The front shell of a prosthetic knee covers battery and electronics, carries a soft pad, and passes a kneeling 125 kg wearer's 1,226 N to the carrier behind. From the knee axis, the carrier's battery sleeve is 36 mm wide with its front 39.6 mm ahead and 3 mm bevelled corners, which alone may be pressed; a latch trough 15.4 mm wide stands before it from 11 mm up, and the carrier's rear wall, 22.2 mm ahead, has two screw holes 29 mm down and 17.3 mm to each side. The pad's screws lie 8.8 mm up: one central, into the carrier's post 47 mm ahead, and two whose washers bear 25.9 mm to the sides and 35.3 mm ahead, facing 55 degrees outward. The rear edge follows the frame's, through points 40 mm ahead and 55 down, 13 ahead and 15 down, and 19 ahead at the top; the shell may reach 50 mm ahead and 21 mm up. Wet use, 1,500 a year.

Kneeling decides this part. A plain shell would dent onto the battery, so I mould it in glass-filled nylon, with a 1.8 mm wall and six level ribs that reach round the sleeve.

The ribs stand 0.1 mm off the sleeve and are cut back to 0.8 mm from it over the middle 24 mm. Load therefore lands on the corners and not on the wall before the battery. The ribs are about 1.6 mm thick there and bear on 3 mm at each corner: 6 × 2 × 1.6 × 3 = 58 mm², or 21 MPa if all share. The top rib is interrupted for the latch trough.

Two bosses meet the carrier's rear wall and take tapping screws from behind. Thick ribs behind the pad's side holes give those screws something to bite into; the central hole only clears its screw.

The rear edge keeps 0.15 mm from the frame, and the mould parts along it, so no parting line crosses the front. The pad's two side holes lie 55 degrees off the mould's draw, so they are drilled in a jig after moulding.

CAD program (build123d, mm):

```python
"""Shield. The front is -y and z points up; the knee axis runs along x at z = 221.5 (KNEE_Z)."""

import functools
import math
from build123d import *

KNEE_Z = 221.5
EAR_TOP = 17
FRAME_TOP = KNEE_Z + EAR_TOP
SEAM = [(-40, 166), (-34.3, 169.7), (-28.6, 174), (-23, 179.8), (-17.8, 188.3), (-14, 198), (-13, 206.5), (-14.4, 213.5), (-17, 219), (-18.6, 227), (-19, 246)]
SHIELD_ANGLES = (0, 12, 24, 36, 46, 56, 70, 90)
SHIELD = [(164, 34.4, 34.4, 34.4, 34.4, 34.4, 34.4, 34.4, 34.4), (172, 34.5, 34.5, 34.4, 34.3, 34.2, 34.2, 34.2, 34.2), (180, 35.9, 35.7, 35.1, 34.3, 33.9, 33.8, 33.8, 33.8),
          (188, 39.2, 38.6, 37, 35, 33.8, 33.4, 33.4, 33.4), (196, 43, 42.2, 40, 36.7, 34.3, 33.2, 33.1, 33.1), (204, 45.6, 44.9, 42.8, 39.4, 35.7, 33.1, 32.7, 32.7),
          (212, 47.4, 46.7, 44.6, 40.6, 35.9, 32.7, 32.1, 32.1), (220, 48.5, 47.8, 45.6, 39.4, 33.4, 31.9, 31.8, 31.8), (228, 49, 48.3, 45.6, 37.6, 32.2, 31.7, 31.7, 31.7),
          (236, 48.8, 48.1, 45.2, 37.4, 32.1, 31.7, 31.7, 31.7), (244, 47.6, 46.9, 44.2, 37.2, 32.1, 31.7, 31.7, 31.7)]
SHIELD_T, SEAM_GAP = 1.8, 0.15
SHIELD_RIBS, RIB_T = [*((z, -24.5) for z in range(206, 227, 5)), (235.5, -32)], 1.3  # z, and y of the rear end; they carry a kneeling wearer to the corners of the battery's sleeve
RIB_RELIEF = (24, 0.8)  # width and depth: between the corners they stand clear of the wall before the battery
WING_Y = -26  # behind this the shield is no higher than the frame
PAD_SCREW_Z = 230.3
TAPPING_HOLE = (1.8, 2.5)
PAD_SIDE_SCREW, PAD_SIDE_ANGLE = (28.3, -37), 55
DRAFT = math.tan(math.radians(0.75))
DECK_Z, FLOOR_Z, WALL = 242, 183.5, 1.7
BACK_Y = -20.5  # rear face of the carrier
DECK_BACK = -27.2
WELL_FRONT, SLEEVE_W, SLEEVE_CORNER = -39.6, 18, 3
SHIELD_SCREWS = [(17.3, 192.5), (-17.3, 192.5)]  # x, z
LATCH_W = 10


def outline(corners, plane=Plane.XZ):
    """A sketch through these corners; a third number rounds its corner."""
    spots, ends = [Vector(*c[:2]) for c in corners], []
    with BuildSketch() as sketch:
        with BuildLine():
            for k, (corner, p) in enumerate(zip(corners, spots)):
                a, b = (spots[k - 1] - p).normalized(), (spots[(k + 1) % len(spots)] - p).normalized()
                half = math.radians(a.get_angle(b)) / 2
                run = corner[2] / math.tan(half) if len(corner) > 2 else 0
                ends.append((p + a * run, p + b * run))
                if run:
                    ThreePointArc(ends[-1][0], p + (a + b).normalized() * corner[2] * (1 / math.sin(half) - 1), ends[-1][1])
            for (_, start), (end, _) in zip(ends, ends[1:] + ends[:1]):
                if (end - start).length > 1e-6:
                    Line(start, end)
        make_face()
    return plane * sketch.sketch


def both_sides(half):
    """An outline from its right half, top first."""
    return [*half, *((-c[0], *c[1:]) for c in half[::-1])]


def radial(angle, r, z):
    """A place at that angle from the front, with its z pointing outward."""
    return Pos(0, 0, z) * Rot(0, 0, angle) * Pos(0, -r, 0) * Rot(90, 0, 0)


UP, DOWN = (Align.CENTER, Align.CENTER, Align.MIN), (Align.CENTER, Align.CENTER, Align.MAX)


def nose_wire(half, z):
    """A closed section from the points of its right half, front first."""
    points = [Vector(x, y, z) for x, y in [*((-x, y) for x, y in half[:0:-1]), *half]]
    return Wire([Edge.make_spline(points, parameters=list(range(len(points)))), Edge.make_line(points[-1], points[0])])


def shield_points(row, inward):
    """A row of the shield as points, so far inside its outer face."""
    spots = [Vector(r * math.sin(math.radians(a)), -r * math.cos(math.radians(a))) for a, r in zip(SHIELD_ANGLES, row[1:])]
    ahead = [Vector(1, 0), *(b - a for a, b in zip(spots, spots[2:])), Vector(0, 1)]
    return [(p.X - inward * t.Y / t.length, p.Y + inward * t.X / t.length) for p, t in zip(spots, ahead)]


@functools.cache
def shield_body(inward=0.0):
    """The solid that the shield's outer face bounds, or one so far inside it."""
    return Solid.make_loft([nose_wire(shield_points(row, inward), row[0]) for row in SHIELD])


def seam_sketch(shift=0.0):
    """All that lies ahead of the seam between frame and shield, seen from the side."""
    with BuildSketch() as sketch:
        with BuildLine():
            seam = Spline([(y - shift, z + shift * (z < 190)) for y, z in SEAM])
            Polyline(seam @ 1, ((seam @ 1).X, 260), (-70, 260), (-70, (seam @ 0).Y), seam @ 0)
        make_face()
    return Plane.YZ * sketch.sketch


def pad_screws():
    """Where the washers of the pad's three screws bear."""
    sides = [Pos(s * PAD_SIDE_SCREW[0], PAD_SIDE_SCREW[1], PAD_SCREW_Z) * radial(s * PAD_SIDE_ANGLE, -2.9, 0) for s in (1, -1)]
    return [radial(0, 49.9, PAD_SCREW_Z), *sides]


def top_draft():
    """The plane that trims the shield's top: it falls a little toward the front."""
    return Plane((0, BACK_Y, DECK_Z), x_dir=(1, 0, 0), z_dir=(0, -DRAFT, 1))


def wing_sketch():
    """What is taken off the shield's wings, seen from the side."""
    return outline([(WING_Y - 0.5, 260), (WING_Y, FRAME_TOP + 0.1), (12, FRAME_TOP - 0.4), (12, 260)], Plane.YZ)


def sleeve_sketch(out=0.0):
    """The battery's sleeve from above."""
    x, y, corner = SLEEVE_W + out, WELL_FRONT - out, SLEEVE_CORNER + 0.6 * out
    return outline(both_sides([(x + 0.4, BACK_Y), (x, y + corner), (x - corner, y)]), Plane.XY.offset(FLOOR_Z))


def shield_ribs():
    """Level ribs that reach round the battery's sleeve; the top one leaves room for the latch's trough."""
    with BuildPart() as ribs:
        for z, back in SHIELD_RIBS:
            with BuildSketch(Plane.XZ.offset(-back)):
                with Locations((0, z)):
                    Rectangle(70, RIB_T)
            extrude(amount=26, taper=-0.6)
        extrude(sleeve_sketch(0.1), DECK_Z - FLOOR_Z, dir=(0, 0, 1), mode=Mode.SUBTRACT)
        with Locations((0, WELL_FRONT, FLOOR_Z)):
            Box(RIB_RELIEF[0], 2 * RIB_RELIEF[1], DECK_Z - FLOOR_Z, align=UP, mode=Mode.SUBTRACT)
        with BuildSketch(Plane.XZ.offset(-WELL_FRONT)):
            with Locations((0, SHIELD_RIBS[-1][0])):
                Rectangle(LATCH_W + 6, 5)
        extrude(amount=12, taper=0.6, mode=Mode.SUBTRACT)
    return ribs.part


def shield_room():
    """The shield's hollow, less its bosses and ribs."""
    with BuildPart() as room:
        add(shield_body(SHIELD_T))
        add(shield_ribs(), mode=Mode.SUBTRACT)
        for x, z in SHIELD_SCREWS:
            with Locations(Pos(x, BACK_Y - WALL, z) * Rot(90, 0, 0)):
                Cone(2.4, 2.8, 20, align=UP, mode=Mode.SUBTRACT)
                Cone(0.9, 0.82, 6, align=UP)
        for side in (1, -1):  # ribs that the pad's side screws bite into
            with BuildSketch(Plane.XZ.offset(-DECK_BACK + 0.6)):
                with Locations((side * (SLEEVE_W + 0.3 + 4), PAD_SCREW_Z)):
                    Rectangle(8, 4.4)
            extrude(amount=16, taper=-0.75, mode=Mode.SUBTRACT)
    return room.part


with BuildPart() as shield:
    add(shield_body())
    add(shield_room(), mode=Mode.SUBTRACT)
    extrude(seam_sketch(SEAM_GAP), 45, both=True, mode=Mode.INTERSECT)
    split(bisect_by=top_draft(), keep=Keep.BOTTOM)
    extrude(wing_sketch(), 45, both=True, mode=Mode.SUBTRACT)
    with Locations(pad_screws()[0]):
        Cylinder(TAPPING_HOLE[1] / 2, 6, align=DOWN, mode=Mode.SUBTRACT)
    with Locations(pad_screws()[1:]):
        Cylinder(TAPPING_HOLE[0] / 2, 13, align=DOWN, mode=Mode.SUBTRACT)

result = shield.part
```
